Design the running surface for a wheel that drives an inspection robot by friction along the web of an aluminium rail.

The wheel's axis is vertical, 100 mm from the web's face. The aluminium hub has a rim of 150 mm diameter, 35 mm high. A rib of 186 mm diameter and 21 mm height runs round its middle, with twelve 7 mm holes through it, parallel to the axis, on a 168 mm circle. The web offers 80 mm of flat height.

The wheel is pressed on with 1.13 kN at rest. Climbing backwards, it must pass 170 N of thrust with only 0.96 kN of pressure. The peak is 600 N of thrust at 1.7 kN. It turns at about 50 rpm. The rail may be dusty or damp. Even if your part comes loose from the hub's surface, the wheel must still drive. We build 200 a year.

Friction must reach 170 / 960 = 0.18 on the climb and 600 / 1,700 = 0.35 at the peak. Polyurethane of 95 Shore A suits this: it grips, yet is hard enough for the steady pressure.

It is injected round the hub, which is first blasted and given a bonding agent. The material wraps the rib and fills its twelve holes. Should the bond let go, these plugs still drive. Each would shear at both faces of the rib: 60 N m at 84 mm radius is 714 N on 24 x 38 mm², or 0.8 MPa.

The outside is 200 mm across, to meet the web, and the full 35 mm of the rim is used. This leaves 7 mm over the rib and 7 mm on each side of it, an even section that shrinks evenly. The outer edges have a 1 mm radius.

CAD program (CadQuery, mm):

```python
"""Wheel tread."""

import cadquery as cq

WHEEL_D = 200
WHEEL_H = 35
HUB_D = 150
TREAD_T, RIB_HOLE, RIB_HOLES = 7, 7, 12  # the tread wraps a rib of the hub and runs through its holes

RIB_D = WHEEL_D - 2 * TREAD_T

rib = (
    cq.Workplane("XY", origin=(0, 0, TREAD_T))
    .circle(RIB_D / 2)
    .polarArray((HUB_D + RIB_D) / 4, 0, 360, RIB_HOLES)
    .circle(RIB_HOLE / 2)
    .extrude(WHEEL_H - 2 * TREAD_T)
)

# the core is blasted and given a bonding agent before it goes into the mould
result = (
    cq.Workplane("XY")
    .circle(WHEEL_D / 2)
    .extrude(WHEEL_H)
    .edges("%CIRCLE")
    .fillet(1)
    .cut(cq.Workplane("XY").circle(HUB_D / 2).extrude(WHEEL_H))
    .cut(rib)
)
```
